- Job: set the height of a ball castor under the base plate of a small competition robot.
- Datum is the floor. The plate's underside is at 14.5 mm, and the top of the castor's flange must sit at 9.5 mm.
- Castor: flange 46 mm across, with three M3 screws evenly spaced on a 36 mm circle. A cup 24 mm across rises from the flange and passes through a 25 mm hole in the plate.
- The screws go through flange, part and plate.
- Room: 56 mm across, centred on the castor. Beyond that lie the plate's edge and a screw head.
- Load: at worst the robot's whole weight, 70 N, on one castor.
- Dry, indoor use.
- Two a year.

The two heights leave 14.5 − 9.5 = 5 mm, so the part is a flat ring cut by laser from 5 mm aluminium 5052-H32 sheet. The load hardly matters: 70 N on about 1,160 mm² is 0.06 MPa. What matters is that the height stays put under the screws' clamping, and aluminium does not creep there as a plastic would.

The bore is 24.5 mm, which clears the 24 mm cup by 0.25 mm all round. The outside is 50 mm, so the whole 46 mm flange lies on metal, within the 56 mm of room. Three 3.4 mm holes on the 36 mm circle pass the M3 screws and leave 4 mm of metal toward the bore. They are narrower than the sheet is thick, so they are drilled after the laser has cut the outline.

The model, in build123d:

```python
"""Castor shim. Its underside, on the castor's flange, is z = 0 here and lies 9.5 above the floor."""

from build123d import *

CLEARANCE = {2: 2.4, 3: 3.4, 4: 4.5, 5: 5.5, 6: 6.6}
WALL = 2
GROUND = 10.5
RAIL_Z = GROUND + WALL
BASE_Z = RAIL_Z + WALL
CASTOR_PCD = 36
CASTOR_RIM = 46
CASTOR_CUP = 24
CASTOR_OUT = 9.5
SHIM_T = BASE_Z - CASTOR_OUT

with BuildPart() as shim:
    with BuildSketch():
        Circle(CASTOR_RIM / 2 + 2)
        Circle(CASTOR_CUP / 2 + 0.25, mode=Mode.SUBTRACT)
        with PolarLocations(CASTOR_PCD / 2, 3):
            Circle(CLEARANCE[3] / 2, mode=Mode.SUBTRACT)
    extrude(amount=SHIM_T)

result = shim.part
```
